This bracket joins the left ankle drive of an exoskeleton to its foot; two are needed a year. The datum is the floor below the ankle axis, X outboard, Y to the heel, Z up; the axis is at Z 135. The drive's output block is 36 wide and points down, 35° toward the toe. It ends 62 from the axis, and its faces lie 2 and 50 behind the line from the axis. Each side has M5 threads 37 and 55 along that line, 10 and 40 behind it. Two more, on the middle of its toe face at 37 and 55, stay empty here. A 12 mm way for the lead opens in its end, 11 behind the line. The block swings in a slot 46 wide. The foot's upright, 12 thick, meets the plane X −22 with M5 screws at Y −21 and −3, Z 41.5 and 56.5, and 6 × 20 dowels at Y −27.5 and 3.5, Z 49. The foot plate's top is at Z 32. A 1.5 mm sensor lead rises from the sole into the block. The load is 200 N m about the ankle and 1,216 N of weight.

The piece has to turn a slanted block into an upright bolting face within 46 mm of width. Milled from 7075 it is 44 wide: a socket with 4 mm side walls above, and a foot that ends at Z 33, 1 mm over the plate.

Eight flush M5 screws hold the block from the sides. The socket's heel side is left open. Below it a hollow, 28 wide and open to the heel, leaves 8 mm side walls and a 5 mm front, except where the lead's upper hole cuts into it.

The dowels stand 31 apart, so 200 N m puts 6.5 kN on each. With 8 mm of grip that is about 134 MPa on the bracket. Their holes are reamed to 5.98 for a press here, and the M5 screws hold the faces together.

The sensor lead runs up a groove, 5 wide and 2.5 deep, in the bolting face, then through an 11 mm hole into the hollow. A 12 mm hole in the socket's end takes it on into the block. That hole slants toward the toe: 16 deep at full diameter, it would leave no wall at the front face, at Z 68. So it is 12 deep: that leaves 2.3 mm of wall, and 8 of the hole's 12 mm still open into the hollow. Cut here, the groove leaves the foot's upright whole. Tumbling breaks the edges before anodising.

CAD program (CadQuery, mm):

```python
"""Ankle bracket."""

import math
import cadquery as cq

HIP_Z, THIGH, SHANK = 950, 440, 375
ANKLE_Z = HIP_Z - THIGH - SHANK
ANKLE_SWING = 35
SLIP = 0.05
LEAD_IN = 0.5
SCREW, PITCH, CLEAR = 5, 0.8, 5.5
SUNK_HEAD = 2.24  # ISO 10642 head, in diameters
DRILL_POINT = 140
DOWEL_PRESS = 0.02  # undersize reamers for the dowels
HALF = 35
OUT_HALF, OUT_TOP, OUT_BOTTOM, OUT_END, OUT_ROOT, OUT_R = 18, -2, -50, 62, 26, 4.5
WAY_D = 12
WAY_Z = -11
OUT_SCREW_X, OUT_SCREW_Z = (37, 55), (-10, -40)
SOCKET_WALL, SOCKET_MOUTH, SOCKET_END = 4, 29, 68
SOCKET_HALF, SOCKET_TOP, SOCKET_BOTTOM = OUT_HALF + SOCKET_WALL, OUT_TOP + SOCKET_WALL, OUT_BOTTOM - SOCKET_WALL
BEAM_Y = -12
BEAM_T = 12
BEAM_SCREWS = [(z, BEAM_Y + s * 9) for s in (-1, 1) for z in (41.5, 56.5)]
BEAM_DOWEL, BEAM_DOWELS = (6, 20), [(49, BEAM_Y + s * 15.5) for s in (-1, 1)]  # they carry the ankle's torque
BRACKET_BOTTOM, HOLLOW_WALL, FOOT_WAY_Z, FOOT_WAY_D, FOOT_GROOVE = 33, 5, 49, 11, (5, 2.5)  # the groove: wide, deep

# The output block's frame: x along the block, y across the foot
swing = math.radians(ANKLE_SWING)
FOOT_SOCKET = cq.Plane(
    origin=(0, 0, ANKLE_Z),
    xDir=(0, -math.sin(swing), -math.cos(swing)),
    normal=(0, -math.cos(swing), math.sin(swing)),
)


def socket_side(*corners):
    """Corners (along, across) of an output block's frame, as (y, z) of the piece."""
    points = [FOOT_SOCKET.toWorldCoords((a, 0, c)) for a, c in corners]
    return [(p.y, p.z) for p in points]


def corner_edges(*corners):
    """Selects the edges along x that are nearest to corners (y, z)."""
    first, second = (cq.selectors.NearestToPointSelector((0, y, z)) for y, z in corners)
    return first + second


high, knee, low, mouth = socket_side(
    (SOCKET_MOUTH, SOCKET_TOP), (SOCKET_END, SOCKET_TOP), (OUT_END - 2, SOCKET_BOTTOM), (SOCKET_MOUTH, SOCKET_BOTTOM)
)
front, back = (knee[0], BRACKET_BOTTOM), (low[0], BRACKET_BOTTOM)
bracket = (
    cq.Workplane("YZ")
    .polyline([high, knee, front, back, low, mouth])
    .close()
    .extrude(SOCKET_HALF, both=True)
    .edges("|X").edges(corner_edges(knee, back)).fillet(6)
    .edges("|X").edges(corner_edges(front, low)).fillet(8)
)

# The block's pocket, open at the bottom
pocket_top, pocket_bottom = OUT_TOP + SLIP, OUT_BOTTOM - SLIP - 12
pocket = (
    cq.Workplane("XY")
    .box(OUT_END - OUT_ROOT, 2 * (OUT_HALF + SLIP), pocket_top - pocket_bottom, centered=(False, True, False))
    .edges("|X")
    .fillet(OUT_R)
    .translate((OUT_ROOT, 0, pocket_bottom))
)

# the lead's way slants toward the front face, and leaves 2.3 of wall there
way_end = OUT_END + 12
way_tip = way_end + WAY_D / 2 / math.tan(math.radians(DRILL_POINT / 2))
lead_way = (
    cq.Workplane("XZ", origin=(0, 0, WAY_Z))
    .polyline([(OUT_END, 0), (OUT_END, WAY_D / 2), (way_end, WAY_D / 2), (way_tip, 0)])
    .close()
    .revolve(360, (0, 0), (1, 0))
)
bracket = bracket.cut(pocket.union(lead_way).val().moved(FOOT_SOCKET.location))

hollow_front = knee[0] + HOLLOW_WALL
hollow = (
    cq.Workplane("XY")
    .box(28, HALF - hollow_front, 68 - (BRACKET_BOTTOM + 4), centered=(True, False, False))
    .edges("|Y")
    .fillet(8.5)
    .translate((0, hollow_front, BRACKET_BOTTOM + 4))
)
bracket = bracket.cut(hollow)

# for the pressure pad's lead
groove = (
    cq.Workplane("YZ", origin=(-SOCKET_HALF, BEAM_Y, FOOT_WAY_Z / 2))
    .slot2D(FOOT_WAY_Z + FOOT_GROOVE[0], FOOT_GROOVE[0], 90)
    .extrude(FOOT_GROOVE[1])
)
bracket = bracket.cut(groove)

# Output block screws: sunk in both sides, plain in the top
for s in (1, -1):
    side = cq.Plane(origin=(s * SOCKET_HALF, 0, ANKLE_Z), xDir=FOOT_SOCKET.xDir, normal=(s, 0, 0))
    bracket = (
        bracket.copyWorkplane(cq.Workplane(side))
        .pushPoints([(x, -s * z) for x in OUT_SCREW_X for z in OUT_SCREW_Z])
        .cskHole(CLEAR, SUNK_HEAD * SCREW, 90, depth=SOCKET_WALL + 0.5)
    )
bracket = (
    bracket.copyWorkplane(cq.Workplane(FOOT_SOCKET).workplane(offset=SOCKET_TOP))
    .pushPoints([(x, 0) for x in OUT_SCREW_X])
    .hole(CLEAR, SOCKET_WALL + 0.5)
)

# Beam side: tapped holes with their core drill, dowels, and the way for the plug
dowel_d = BEAM_DOWEL[0] - DOWEL_PRESS
bracket = (
    bracket.copyWorkplane(cq.Workplane("ZY", origin=(-SOCKET_HALF, 0, 0)))
    .pushPoints(BEAM_SCREWS)
    .hole(SCREW, 10)
    .pushPoints(BEAM_SCREWS)
    .hole(SCREW - PITCH, 10 + 2.5 * PITCH)
    .pushPoints(BEAM_DOWELS)
    .cskHole(dowel_d, dowel_d + LEAD_IN, 90, depth=BEAM_DOWEL[1] - BEAM_T + 0.5)
    .pushPoints([(FOOT_WAY_Z, BEAM_Y)])
    .hole(FOOT_WAY_D, 9)  # the pressure pad's plug passes
)

result = bracket
```
